On the side of a cart's cabinet we park a treatment head in a fork-shaped holder. Between holder and cabinet goes your part, a smooth upright pad that people brush against.

Datum: the flat cabinet wall and the pad's own centre. The pad is fixed from inside the cabinet by two M4 screws, 176 mm above and below the centre and 15 mm behind it. The holder is held by two M4 screws from outside, 157 and 90 mm above the centre and 3 mm ahead of it. These reach 9 mm into the pad, and those from inside 9.5 mm. The head hangs 60 mm out from your outer face. It weighs under 1 kg, but allow for a 100 N pull downward.

The cabinet wall is 127 mm deep, and the pad should not overhang it. It gets wiped with disinfectant. Quantity: 300 a year.

Screws enter from both faces, so thickness comes first. At 22 mm, each M4 thread can be 11 mm deep without its drill breaking through the far side. The screws from the two sides are also offset from each other.

ABS plate, milled, is light, needs no tool and holds these threads. A 100 N pull at 60 mm gives 6 N m, or about 90 N on the upper of two screws 67 mm apart, little for the 9 mm of M4 thread that it fills.

The pad is 118 × 380 mm, which stays inside the wall's 127 mm. Its corners have 26 mm radii, and its outer edge is rounded by 8 mm for people who brush past.

A pocket of 102 × 230 mm, 16 deep, is milled from the back and saves nearly 0.4 kg. It sits low, so the plate stays solid behind the holder's screws and round both wall screws.

The part in CadQuery (millimetres):

```python
"""Left rail: the pad, drawn where it sits on the cart.

The cabinet wall is the plane x = -185, and the pad grows from it toward -x.
The pad's centre is at y = 161, z = 560; +y is to the back, +z is up.
"""

import cadquery as cq

CABINET_W = 372
RAIL_W, RAIL_H, RAIL_T, RAIL_Y, RAIL_Z = 118, 380, 22, 161, 560
HOLDER_TOP = 762
HOLDER_Y = 158
M, PITCH, THREAD = 4, 0.7, 11

SIDE_X = CABINET_W / 2 - 1
HOLDER_SCREWS = (-45, -112)
RAIL_EDGE = 8
RAIL_R = 26
RAIL_POCKET, RAIL_POCKET_R, RAIL_POCKET_Z = (RAIL_W - 16, 230, RAIL_T - 6), 12, RAIL_Z - 48


def tapped_hole():
    """The cutter for a tapped hole that enters at the origin and runs toward +x."""
    core = M - PITCH
    depth = THREAD + 3 * PITCH
    return (
        cq.Workplane("XY")
        .polyline([
            (-0.5, 0),
            (-0.5, M / 2),
            (THREAD, M / 2),
            (THREAD, core / 2),
            (depth, core / 2),
            (depth + 0.2 * core, 0),
        ])
        .close()
        .revolve(360, (0, 0, 0), (1, 0, 0))
    )


rail = (
    cq.Workplane("YZ", origin=(-SIDE_X, RAIL_Y, RAIL_Z))
    .rect(RAIL_W, RAIL_H)
    .extrude(-RAIL_T)
    .edges("|X")
    .fillet(RAIL_R)
    .faces("<X")
    .edges()
    .fillet(RAIL_EDGE)
)

pocket = (
    cq.Workplane("YZ", origin=(-SIDE_X, RAIL_Y, RAIL_POCKET_Z))
    .rect(*RAIL_POCKET[:2])
    .extrude(-RAIL_POCKET[2])
    .edges("|X")
    .fillet(RAIL_POCKET_R)
)
rail = rail.cut(pocket)

# rail screws, from the cabinet wall
wall_hole = tapped_hole().rotate((0, 0, 0), (0, 0, 1), 180)
for end in (-1, 1):
    rail = rail.cut(wall_hole.translate((-SIDE_X, RAIL_Y + 15, RAIL_Z + end * (RAIL_H / 2 - 14))))

# holder screws, from the outer face
for z in HOLDER_SCREWS:
    rail = rail.cut(tapped_hole().translate((-SIDE_X - RAIL_T, HOLDER_Y, HOLDER_TOP + z)))

result = rail
```
